This body leads water at 0.8 MPa to a fixed baffle and carries a sliding sleeve that shapes the spray. One per cannon, 1,000 a year.

z = 0 is the joint face, positive with the water. The elbow's flange there is 84 across, with four M4 screws on a 74 circle that reach 7.5 mm past the face, and a 57.25 spigot, 4 long. We seal with a 57 x 2.5 O-ring.

The baffle hangs in a vaned ring, 57 across, at z 52 to 72, and pulls it downstream with 1.0 kN. The baffle's 45 degree cone ends 48 across at z = 109.25. The gap round it must pass 750 L/min, about 313 mm².

The sleeve's bore is 65. Its parallel part spans z 36.5 to 105 drawn back and 64.5 to 133 pushed out. An actuator moves it from 64 mm off axis with up to 250 N. It mustn't scrape, nor let water run back. Outdoors, with salt.

The side pull decides how the sleeve is guided. Only z 64.5 to 105 lies inside its parallel bore over the whole stroke, so I put grooves for two PTFE guide rings at its ends, 65.5 and 100. At 34.5 mm apart each carries 250 × 64 / 34.5 = 464 N. An O-ring groove lies between them. The body itself is 64.5 across and stays off the sleeve.

It is turned from heavy 304 tube. The 57 seat ends at a shoulder at z = 72, which takes the baffle's pull; a circlip groove behind the ring only retains it. Under that groove the wall is thinnest, 2.25 mm, with a hoop stress of about 11 MPa.

The bore narrows to 40 and opens at 45 degrees from z = 101.55 to 48.9 at z = 106. That leaves 2.6 mm to the baffle, with 314 mm² at the inner end and 387 at the outer, enough for the 750 L/min. A mouth of 48, like the baffle's rim, would leave 2.3 mm and only 277 mm² at the inner end, which falls short of the 313 asked for and holds the flow to about 665 L/min.

The flange is 84 x 10, tapped M4, with a recess for the face seal.

The part in OpenSCAD (millimetres):

```openscad
// Nozzle body.

$fn = 192;
eps = 0.01;

FACE_SEAL_ROOM = 6.5;  // for a 2.5 cord
FACE_SEAL_DEPTH = 1.95;
NOZZLE_FLANGE_D = 84;
NOZZLE_PCD = 74;
NOZZLE_SCREWS = 4;
NOZZLE_SCREW_D = 4;
BODY_D = 65;
BODY_FLANGE_T = 10;
BODY_L = 106;
BODY_BORE = 57.4;
THROAT_D = 40;
MOUTH_D = 48.9;  // the mouth is wider than the baffle's 48, so that the gap passes the full flow
SLEEVE_PLAY = 0.5;
SLEEVE_SEAL = 75;
SLEEVE_GROOVE = [60.6, 3.15];
GUIDES = [65.5, 100];
GUIDE_W = 4;
GUIDE_T = 1.55;
SPIDER_D = 57;
SPIDER_BORE = 53;
SPIDER_Z = 52;
SPIDER_L = 20;
SPIDER_GROOVE = [60, SPIDER_Z - 2.4, SPIDER_Z - 0.25];

// Point at distance d from a towards b.
function toward(a, b, d) = a + (b - a) / norm(b - a) * d;

// [radius, z] corners of a turned outline given as [diameter, z] or [diameter, z, chamfer].
function chamfered(outline) =
    let (n = len(outline), corners = [for (p = outline) [p[0] / 2, p[1]]])
    [for (k = [0:n - 1])
        each len(outline[k]) > 2
            ? [for (j = [k + n - 1, k + 1]) toward(corners[k], corners[j % n], outline[k][2])]
            : [corners[k]]];

// Half section of a turned piece. Both outlines run toward +z.
module turned(outside, inside) {
    polygon(chamfered(concat(outside, [for (k = [len(inside) - 1:-1:0]) inside[k]])));
}

// Half section of a plain ring or groove.
module band(d0, d1, z0, z1) {
    translate([min(d0, d1) / 2, z0])
        square([abs(d1 - d0) / 2, z1 - z0]);
}

SPIDER_END = SPIDER_Z + SPIDER_L;
MOUTH_Z = BODY_L - (MOUTH_D - THROAT_D) / 2;
BODY_OUT = [
    [NOZZLE_FLANGE_D, 0, 0.3],
    [NOZZLE_FLANGE_D, BODY_FLANGE_T, 0.5],
    [BODY_D - SLEEVE_PLAY, BODY_FLANGE_T],
    [BODY_D - SLEEVE_PLAY, BODY_L, 0.8]
];
BODY_IN = [
    [BODY_BORE + FACE_SEAL_ROOM - 0.4, 0, 0.3],
    [BODY_BORE + FACE_SEAL_ROOM - 0.4, FACE_SEAL_DEPTH],
    [BODY_BORE, FACE_SEAL_DEPTH, 0.3],
    [BODY_BORE, SPIDER_END - 11],
    [SPIDER_D, SPIDER_END - 10],
    [SPIDER_D, SPIDER_END],
    [SPIDER_BORE, SPIDER_END],
    [SPIDER_BORE, MOUTH_Z - 14],
    [THROAT_D, MOUTH_Z - 3],
    [THROAT_D, MOUTH_Z],
    [MOUTH_D, BODY_L]
];
SEAL_GROOVE = [SLEEVE_GROOVE[0], SLEEVE_SEAL - SLEEVE_GROOVE[1] / 2, SLEEVE_SEAL + SLEEVE_GROOVE[1] / 2];
GUIDE_GROOVES = [for (z = GUIDES) [BODY_D - 2 * GUIDE_T, z, z + GUIDE_W]];

difference() {
    rotate_extrude()
        difference() {
            turned(BODY_OUT, BODY_IN);
            for (groove = concat([SEAL_GROOVE], GUIDE_GROOVES))
                band(BODY_D + 1, groove[0], groove[1], groove[2]);
            band(SPIDER_BORE, SPIDER_GROOVE[0], SPIDER_GROOVE[1], SPIDER_GROOVE[2]);
        }
    for (k = [0:NOZZLE_SCREWS - 1])
        rotate([0, 0, (k + 0.5) * 360 / NOZZLE_SCREWS])
            translate([NOZZLE_PCD / 2, 0, -eps])
                cylinder(d = NOZZLE_SCREW_D, h = BODY_FLANGE_T + 2 * eps);
}
```
